The last moving housing of a welding robot's wrist tilts between two cheeks and holds the tool spindle. Datum: the tilt axis at mid-slot; x toward the tool, y along the axis.

- Slot 55 mm wide, with a pad 60 mm behind the axis; travel ±115 degrees.
- At +y: a drive stub with a 35 mm register, four M5 on a 24 mm circle (85, 140, 220 and 275 degrees from x) and a 5 mm dowel at 180.
- At −y: the outer ring of a bearing, 52 × 7 mm; a 39 mm mitre gear enters behind it.
- Spindle along x: two bearings, 42 × 7 mm outside, starting at x 28 and 59.
- A cap on the face at x 64, with a 42 mm recess 2 mm deep for the front bearing; four M4 at y ±19, z ±26.
- Tilting load on the spindle: 60 N m peak.
- Packed with grease. 1,500 a year.

Every gram here hangs at the far end of the arm, so I choose A356 aluminium, sand-cast round one core that forms the crossing gear rooms.

The slot sets the width: 53 mm, with 1 mm free on each side. That leaves 5.5 mm beside the 42 mm spindle bore. The two spindle bearings stand 31 mm apart, so 60 N m puts 1.9 kN on each. That is 6.6 MPa on the rear seat. The front ring stands 2 mm out into the cap and has only 5 mm of the bore, 4.5 mm of it behind the lead-in, so its seat takes 10.2 MPa. The aluminium bears both.

Both bearings sit in one straight 42 mm bore, 36 mm deep, cut in a single pass, so they are in line. It ends at a shoulder for the rear ring.

The back is rounded to stay within 45 mm of the tilt axis and swings clear of the pad. Both cheeks are milled. The stub's register, screws and dowel are on one, the tilt bearing's seat on the other.

The model, in CadQuery:

```python
"""Tilt housing."""

import math
import cadquery as cq

DRAFT = 2
STOCK = 3
EDGE = 0.5
PITCH = {4: 0.7, 5: 0.8}
DRILL_POINT = 140
MARK_W, MARK_DEPTH = 3, 1.5


def polar(radius, angle):
    return radius * math.cos(math.radians(angle)), radius * math.sin(math.radians(angle))


def drill_tip(d, angle=DRILL_POINT):
    return d / 2 / math.tan(math.radians(angle / 2))


def drilled(d, depth, pilot_d, pilot_depth):
    """A hole below z = 0, with the drill that starts it going deeper."""
    return (
        cq.Workplane("XZ")
        .polyline([
            (0, 0), (d / 2, 0), (d / 2, -depth), (pilot_d / 2, -depth),
            (pilot_d / 2, -pilot_depth), (0, -pilot_depth - drill_tip(pilot_d)),
        ])
        .close()
        .revolve(360, (0, 0), (0, 1))
        .val()
    )


def tapped(d, depth):
    pitch = PITCH[d]
    return drilled(d, depth, round(d - pitch + 0.01, 1), depth + 2.5 * pitch)


def reamed(d, depth):
    return drilled(d, depth, d - 0.2, depth + 1)


def holes(plane, points, tool):
    return cq.Workplane(plane).pushPoints(points).eachpoint(lambda place: tool.moved(place), True)


BEARINGS = {"71807": (35, 47, 7), "71808": (40, 52, 7), "71806": (30, 42, 7)}

SLOT_HALF = 27.5
TILT_HALF, TILT_FRONT, TILT_NOSE = SLOT_HALF - 1, 64, 34
TILT_SIDE = [(TILT_FRONT + STOCK, TILT_NOSE), (-44, 50), (-44, -50), (TILT_FRONT + STOCK, -TILT_NOSE)]
SPINDLE_BEARINGS_X = (28, 59)

# An outline drafted both ways from the parting
side = cq.Sketch().polygon(TILT_SIDE + TILT_SIDE[:1]).vertices("<X").fillet(42)
body = (
    cq.Workplane("XZ")
    .placeSketch(side)
    .extrude(TILT_HALF, taper=DRAFT)
    .mirror("XZ", union=True)
)

# Front face
body = body.cut(cq.Workplane("YZ", origin=(TILT_FRONT, 0, 0)).rect(68, 80).extrude(STOCK + 1))

# Spindle bore, as (x, radius)
spindle_r = BEARINGS["71806"][1] / 2
spindle_bore = (
    cq.Workplane("XY")
    .polyline([
        (-6, 0), (-6, 21 / 2), (6.5, 21 / 2), (6.5, 39.8 / 2),
        (SPINDLE_BEARINGS_X[0], 39.8 / 2), (SPINDLE_BEARINGS_X[0], spindle_r),
        (TILT_FRONT - EDGE, spindle_r), (TILT_FRONT, spindle_r + EDGE), (TILT_FRONT, 0),
    ])
    .close()
    .revolve(360, (0, 0), (1, 0))
)

# Bearing bore in the -Y side, as (radius, y)
bearing_r, bearing_w = BEARINGS["71808"][1] / 2, BEARINGS["71808"][2]
seat = bearing_w - TILT_HALF
bearing_bore = (
    cq.Workplane("XY")
    .polyline([
        (0, 4), (26 / 2, 4), (26 / 2, seat + 10), (42 / 2, seat + 10),
        (42 / 2, seat + 1), (48 / 2, seat + 1), (48 / 2, seat), (bearing_r, seat),
        (bearing_r, -TILT_HALF + EDGE), (bearing_r + EDGE, -TILT_HALF), (0, -TILT_HALF),
    ])
    .close()
    .revolve(360, (0, 0), (0, 1))
)

# Trunnion seat in the +Y side, as (radius, y)
trunnion_r = BEARINGS["71807"][0] / 2
trunnion_seat = (
    cq.Workplane("XY")
    .polyline([
        (0, TILT_HALF - 2), (trunnion_r, TILT_HALF - 2), (trunnion_r, TILT_HALF - EDGE),
        (trunnion_r + EDGE, TILT_HALF), (0, TILT_HALF),
    ])
    .close()
    .revolve(360, (0, 0), (0, 1))
)

body = body.cut(spindle_bore).cut(bearing_bore).cut(trunnion_seat)

# Cap, trunnion and dowel holes
cap_face = cq.Plane(origin=(TILT_FRONT, 0, 0), xDir=(0, 1, 0), normal=(1, 0, 0))
trunnion_face = cq.Plane(origin=(0, TILT_HALF - 2, 0), xDir=(1, 0, 0), normal=(0, 1, 0))
body = (
    body
    .cut(holes(cap_face, [(y, z) for y in (-19, 19) for z in (-26, 26)], tapped(4, 10.5)))
    .cut(holes(trunnion_face, [polar(12, a) for a in (85, 140, 220, 275)], tapped(5, 11)))
    .cut(holes(trunnion_face, [(-12, 0)], reamed(5, 8)))
)

# One of the two notches across a joint that stand in line at its zero, where the turn counter is set
zero_mark = (
    cq.Workplane("XZ", origin=(0, TILT_HALF, 0))
    .center(0, 40)
    .slot2D(14, MARK_W, 90)
    .extrude(MARK_DEPTH)
)

result = body.cut(zero_mark)
```
